Between the vertical slide of a router and its linear guide there is a gap, and this piece fills it and passes on the cutting load. Two guide blocks, each 34 mm wide and 61.4 mm long, sit with centres 31.5 mm above and below the datum, on the guide's centreline. Each has four M4 threads, 5 mm deep, on a 26 mm square. The slide's face plate lies 35 mm in front of the blocks. The slide's side plate stands 29 mm outboard of the centreline, with M6 screws coming through it at 0 and 55 mm above and below the datum, midway in the gap. A moving nut housing begins 20 mm inboard. A fixed bearing block, which the slide runs past in the lower part of its stroke, begins 19 mm inboard. A 200 N side load at the cutter puts up to 480 N on a block, the upper and lower ones in opposite directions. 80 a year.

The pad must be flat toward the blocks and square to the side plate, so it is milled from aluminium 6061-T6 in two set-ups.

It is 35 mm thick and reaches 29 mm outboard, which brings it against both plates. Inboard it ends at 18 mm: the blocks need 17 mm, and 2 mm stays free to the nut housing and 1 mm to the fixed bearing block. At 130 mm high it backs both blocks over their full length.

Eight M4 screws pass from front to back. Their heads are sunk 4.5 mm, below the face that the face plate covers, so an M4 x 35 screw enters the block by 4.5 mm of its 5 mm. Four screws share up to 480 N at a block, about 120 N each.

Three M6 threads, 12 mm deep, take the side plate's screws. They lie at heights between and beyond the M4 holes, so the holes never meet.

The model, in build123d:

```python
"""Guide pad."""

from build123d import *

RIGHT = (1, 0, 0)
FRONT = (0, -1, 0)
BOTH = (-1, 1)
HANGING = (Align.CENTER, Align.CENTER, Align.MAX)
PITCH = {3: 0.5, 4: 0.7, 5: 0.8, 6: 1, 8: 1.25, 10: 1.5, 16: 2}
TAP_DRILL = {3: 2.5, 4: 3.3, 5: 4.2, 6: 5, 8: 6.8, 10: 8.5, 16: 14}
CLEAR = {3: 3.4, 4: 4.5, 5: 5.5, 6: 6.6, 8: 9, 10: 11}
SINK = {4: 7.5, 5: 9.5, 6: 11, 8: 14.5}
GUIDE = {20: dict(high=17.5, waist=14.6, hole=6, sink=8.5, m=5, top=30, gap=4.6, wide=44, long=77.5, steel=50.5, along=36, across=32, deep=6),
         15: dict(high=15, waist=11, hole=4.5, sink=5.3, m=4, top=28, gap=4.3, wide=34, long=61.4, steel=39.4, along=26, across=26, deep=5)}
BACK_Y = 343
Z_GUIDE_X = 48
Z_BLOCK_Z = 31.5
SLIDE_W = 194
SLIDE_T = 12
SLIDE_Y = 268
CHEEK_T = 20
RISER_PAD_T = BACK_Y - GUIDE[15]["top"] - SLIDE_Y - SLIDE_T
RISER_PAD_H, RISER_PAD_IN, RISER_PAD_OUT, RISER_PAD_ZS = 130, 18, SLIDE_W / 2 - CHEEK_T - Z_GUIDE_X, (-55, 0, 55)


def facing(point, way):
    return Location(Plane(origin=point, z_dir=way))


def slab(x0, x1, y0, y1, z0, z1, mode=Mode.ADD):
    with Locations(((x0 + x1) / 2, (y0 + y1) / 2, (z0 + z1) / 2)):
        Box(x1 - x0, y1 - y0, z1 - z0, mode=mode)


def drilled(d, deep, way, points):
    with Locations(*[facing(p, way) for p in points]):
        Cylinder(d / 2, deep, align=HANGING, mode=Mode.SUBTRACT)


def tapped(m, deep, way, points, blind=False):
    drilled(m, deep, way, points)
    if blind:
        drilled(TAP_DRILL[m], deep + 2 * PITCH[m], way, points)


def sunk(m, deep, way, points):
    drilled(CLEAR[m], deep, way, points)
    drilled(SINK[m], m + 0.5, way, points)


def block_holes(size):
    """Along and across the rail."""
    return [(a * GUIDE[size]["along"] / 2, b * GUIDE[size]["across"] / 2) for a in BOTH for b in BOTH]


with BuildPart() as pad:
    slab(-RISER_PAD_IN, RISER_PAD_OUT, 0, RISER_PAD_T, -RISER_PAD_H / 2, RISER_PAD_H / 2)
    sunk(4, RISER_PAD_T, FRONT, [(x, 0, s * Z_BLOCK_Z + z) for s in BOTH for z, x in block_holes(15)])
    tapped(6, 12, RIGHT, [(RISER_PAD_OUT, RISER_PAD_T / 2, z) for z in RISER_PAD_ZS], blind=True)

result = pad.part
```
